- Closes the front end of an in-pipe crawler's drive module and houses the gears that turn three lead screws. Ten a year.
- Datum: rear face and centre axis.
- A 42 mm tube, bored to 28 mm, enters 7 mm from the rear with an O-ring round it. Its end has six M3 threads on a 34 mm circle, 30 degrees to either side of each lead screw.
- Inside the tube, a 22 mm gearmotor's face lies at 7 mm, with a 10 mm pilot that stands 1.8 mm forward, three M3 threads on a 17 mm circle and a 6 mm shaft.
- Three lead screws stand at 36 mm radius, 120 degrees apart. Each brings a 10 x 22 x 4 lip seal and a 608 bearing, and pushes forward with up to 500 N.
- Gears lie from 14 to 22 mm: one of 49 mm over its tips in the middle, and one of 27 mm on each screw.
- A guard over the gears is held by three M3 screws at 31 mm radius, each 40 degrees clockwise from a lead screw, seen from the front.
- A camera's lead passes from the tube to the front.
- A flat cover with a gasket closes the front.
- Outside is water; stay within 100 mm radius.

Bearing seats, motor face and tube seat must line up, so they share one floor, milled from 6061 plate on both sides and anodised.

The floor is 13 mm thick: 4 for the seal, 7 for the bearing and a 2 mm lip that takes the thrust. At 500 N the lip shears at 500 / (π × 22 × 2) = 3.6 MPa. In front of the motor's face, 6 mm remains for its screws and the tube's.

The gears' tips reach 36 + 13.5 = 49.5 mm from the axis, so the room is bored to 100 mm. A depth of 26 mm leaves 4 mm over the gears for a guard and the lead. The lead comes up through one of three 4 mm holes and runs outward in a groove 3 mm deep, below the gears.

The outline has three sides of 105 mm and three of 50. Nine M3 threads for the cover stand outside the bore, with at least 3 mm of metal between, so no screw opens into the dry room.

The part in FreeCAD (millimetres):

```python
"""Nose box."""

import math
import FreeCAD as App
import Part
from FreeCAD import Vector

PITCHES = {2: 0.4, 3: 0.5, 4: 0.7, 5: 0.8, 6: 1.0, 8: 1.0}  # M8 fine; this part has none
CLEARANCES = {2: 2.4, 3: 3.4, 4: 4.5, 5: 5.5}
LEAD_IN = 0.4
TUBE_D = 42
TUBE_PCD = 34
SCREW_ANGLES, SCREW_R = (60, 180, -60), 36
HOUSING_FLOOR = 13
HOUSING_BORE = 100
TUBE_SEAT = 7
COVER_SCREW_R = 31
COVER_ANGLES = (20, 140, -100)
SPREAD_MOTOR_PCD = 17
SCREW_BEARING_SEAT, SEAL_W = 21.99, 4  # 22 M7 for a 608 bearing and the lip seal before it
WIRE_WAYS, WIRE_WAY_R = (0, 120, -120), 12.6
NOSE_LONG = 105
NOSE_SHORT = 50
NOSE_DEPTH = 26
NOSE_INSET = 4.5


def sin(angle):
    return math.sin(math.radians(angle))


def cos(angle):
    return math.cos(math.radians(angle))


def polar(radius, angles):
    """Points at angles from the top."""
    return [(-radius * sin(a), radius * cos(a)) for a in angles]


def on_face(points, z, side=1):
    """Places on a face; their z points out of the metal."""
    turn = App.Rotation(Vector(1, 0, 0), 0 if side > 0 else 180)
    return [App.Placement(Vector(x, y, z), turn) for x, y in points]


def section(points):
    """The half section (radius, z) of a round piece."""
    corners = [Vector(r, 0, z) for r, z in points]
    return Part.Face(Part.makePolygon(corners + corners[:1]))


def sink(part, places, points):
    tool = section([(0, 0), *points]).revolve(Vector(0, 0, 0), Vector(0, 0, 1), 360)
    return part.cut([tool.transformed(place.toMatrix()) for place in places])


def bore(part, places, *steps, lead=0):
    """A hole in steps of (diameter, depth), with a lead-in at its mouth."""
    radius, depth = steps[0][0] / 2, 0
    points = [(radius + lead, 0), (radius, -lead)] if lead else [(radius, 0)]
    for k, (diameter, depth_to) in enumerate(steps):
        points += [(diameter / 2, -depth)] * (k > 0) + [(diameter / 2, -depth_to)]
        depth = depth_to
    return sink(part, places, [*points, (0, -depth)])


def tapped(part, places, size, depth):
    """A blind thread, drilled three pitches deeper."""
    core, end = (size - PITCHES[size]) / 2, depth + 3 * PITCHES[size]
    return sink(part, places, [(size / 2, 0), (size / 2, -depth), (core, -depth), (core, -end), (0, -end - 0.6 * core)])


def countersunk(part, places, size, depth):
    """For an ISO 10642 head."""
    head, hole = 1.12 * size, CLEARANCES[size] / 2
    return sink(part, places, [(head, 0), (hole, hole - head), (hole, -depth), (0, -depth)])


def motor_screws(pcd, turn=0):
    return polar(pcd / 2, (turn + 60, turn + 180, turn - 60))


def across(angle, lateral, radial):
    """The x and y of a point so far out at an angle from the top, and so far to its side."""
    return lateral * cos(angle) - radial * sin(angle), lateral * sin(angle) + radial * cos(angle)


TUBE_SCREWS = polar(TUBE_PCD / 2, range(30, 360, 60))
COVER_SCREWS = polar(COVER_SCREW_R, COVER_ANGLES)


def gear_floor(part):
    """Seats of tube, motor, bearings and seals, threads for the gears' guard, and ways for wires."""
    screws = polar(SCREW_R, SCREW_ANGLES)
    part = bore(part, on_face([(0, 0)], 0, -1), (TUBE_D, TUBE_SEAT), (10, TUBE_SEAT + 2), (8.4, HOUSING_FLOOR), lead=0.8)
    part = bore(part, on_face(screws, 0, -1), (SCREW_BEARING_SEAT, SEAL_W + 7), (15, HOUSING_FLOOR), lead=LEAD_IN)
    part = tapped(part, on_face(COVER_SCREWS, HOUSING_FLOOR), 3, 5.5)
    part = countersunk(part, on_face(TUBE_SCREWS + motor_screws(SPREAD_MOTOR_PCD), HOUSING_FLOOR), 3, HOUSING_FLOOR - TUBE_SEAT)
    part = bore(part, on_face(polar(WIRE_WAY_R, WIRE_WAYS), HOUSING_FLOOR), (4, HOUSING_FLOOR - TUBE_SEAT))
    way = Part.makeBox(28, 5.4, 3, Vector(WIRE_WAY_R + 11 - 14, -2.7, HOUSING_FLOOR - 3))
    way = way.makeFillet(2.6, [e for e in way.Edges if e.BoundBox.ZLength > 1])
    for angle in WIRE_WAYS:
        part = part.cut(way.rotated(Vector(0, 0, 0), Vector(0, 0, 1), angle + 90))
    return part


NOSE_APOTHEM = (NOSE_LONG + 2 * NOSE_SHORT) / (2 * math.sqrt(3))
NOSE_CORNERS = [across(a, s * NOSE_LONG / 2, NOSE_APOTHEM) for a in (0, 120, 240) for s in (1, -1)]
NOSE_SCREWS = [across(a, s * (NOSE_LONG / 2 - 3), NOSE_APOTHEM - NOSE_INSET) for a in (0, 120, 240) for s in (1, 0, -1)]

corners = [Vector(x, y, 0) for x, y in NOSE_CORNERS]
box = Part.Face(Part.makePolygon(corners + corners[:1])).extrude(Vector(0, 0, NOSE_DEPTH))
box = box.makeFillet(2, [e for e in box.Edges if e.BoundBox.ZLength > 1])
box = bore(box, on_face([(0, 0)], NOSE_DEPTH), (HOUSING_BORE, NOSE_DEPTH - HOUSING_FLOOR))
box = gear_floor(box)
box = tapped(box, on_face(NOSE_SCREWS, NOSE_DEPTH), 3, 8.2)

result = box.removeSplitter()
Part.show(result)
```
